Two wing hinges and a sliding pin need support at their front ends. The rear ends are already held by a frame.

Datum: this piece's rear face, at the height of the hinges, on the centre line. Two steel hinge pins of 1 mm diameter stand 5 mm to each side. Their plain ends reach 1.5 mm ahead of the datum and must be held firmly, since they have no knurl there. The hubs of the wings turn 0.15 mm behind the datum.

On the centre line a 1 mm cross pin travels 2.6 mm up and 2.6 mm down, 16 times a second. Its end reaches 1.1 mm ahead of the datum. It must be guided sideways against about 2.4 N and must not be able to work its way forward. A hinge pin may see 6.7 N across it. Greased, closed in; 30,000 pieces a year.

The piece grips two smooth pins and guides a third. Unfilled nylon does both: it stretches over a plain pin without cracking, and it is a fair bearing for greased steel.

The hinge bores are 0.96 mm, so each pin is held by 0.04 mm of interference. They are 1.5 mm deep and blind. The pins bottom in them, which sets the distance to the rear frame and with it the wings' end play. 6.7 N over 1 × 1.5 mm is 4.5 MPa.

The guide is a groove 1.06 mm wide and 5.5 mm between end centres, which leaves 0.15 mm beyond each end of the stroke. It is 1.3 mm deep and closed in front, 0.2 mm past the pin's end, so the pin cannot walk out.

Between these the plate is only 0.8 mm thick. It thickens to 1.9 mm at the guide and 2.1 mm at the bosses, just enough for a 0.6 mm floor under each blind hole.

The part in FreeCAD (millimetres):

```python
"""Counter plate. Pressed on the plain ends of both hinge pins.

Drawn lying on its rear face: in use z points forward and y up. The origin is 6 mm below the brief's datum, so the hinges lie at y = 6.
"""

import FreeCAD as App
import Part
from FreeCAD import Vector

PLAIN_GRIP = 0.04
RUN = 0.06
PLAY = 0.15  # end play between faces
LEAD = 0.15  # lead-in of bores and pegs
WALL = 0.8  # plates of the chassis
PIN_D = 1
HINGE_PIN_L = 9
CROSS_PIN_L = 7
PIN_FLOOR, PIN_ROOM = 0.6, 0.2  # under a blind bore; beyond a pin's end that must not bottom
HINGE_Y = 5
ROD_L = 6
THROW = 2.6
EYE_L = 1.8  # the rod's eye on the cross pin: with one wing caught, 6.7 N and 11 N mm press its edge with 29 MPa
FORK_T = 1.2
BOSS_D = 2.6
HINGE_PIN_X = -5.1  # hinge pins bottom in blind bores at both ends, so their length sets the wings' end play
FORK_X = EYE_L / 2 + PLAY
COUNTER_X = FORK_X + FORK_T + PLAY
GUIDE_FLOOR = CROSS_PIN_L / 2 + PIN_ROOM  # both guides are closed this far from the middle, so the cross pin cannot walk out


def peg(at, d, z0, z1):
    """An upright round peg or hole from z0 to z1."""
    return Part.makeCylinder(d / 2, z1 - z0, Vector(*at, z0))


def lead_in(at, d, z, way):
    """The chamfer at the mouth of a bore that opens upward (1) or downward (-1)."""
    return Part.makeCone(d / 2 + LEAD, d / 2, LEAD, Vector(*at, z), Vector(0, 0, -way))


def guide_slot(d, height):
    """An upright slot of width d along the cross pin's travel."""
    r = d / 2
    y0, y1 = ROD_L - THROW - PLAY, ROD_L + THROW + PLAY
    wire = Part.Wire([
        Part.LineSegment(Vector(r, y0, 0), Vector(r, y1, 0)).toShape(),
        Part.Arc(Vector(r, y1, 0), Vector(0, y1 + r, 0), Vector(-r, y1, 0)).toShape(),
        Part.LineSegment(Vector(-r, y1, 0), Vector(-r, y0, 0)).toShape(),
        Part.Arc(Vector(-r, y0, 0), Vector(0, y0 - r, 0), Vector(r, y0, 0)).toShape(),
    ])
    return Part.Face(wire).extrude(Vector(0, 0, height))


depth, groove = HINGE_PIN_X + HINGE_PIN_L - COUNTER_X, GUIDE_FLOOR - COUNTER_X
hinges = ((-HINGE_Y, ROD_L), (HINGE_Y, ROD_L))

plate = Part.makeBox(2 * HINGE_Y, BOSS_D, WALL, Vector(-HINGE_Y, ROD_L - BOSS_D / 2, 0))
guide = guide_slot(PIN_D + 2 * WALL, groove + PIN_FLOOR)
bosses = [peg(at, BOSS_D, 0, depth + PIN_FLOOR) for at in hinges]
part = plate.multiFuse([guide] + bosses).removeSplitter()

part = part.cut(guide_slot(PIN_D + RUN, groove))
for at in hinges:
    part = part.cut(peg(at, PIN_D - PLAIN_GRIP, 0, depth))
    part = part.cut(lead_in(at, PIN_D - PLAIN_GRIP, 0, -1))

result = part
Part.show(result)
```
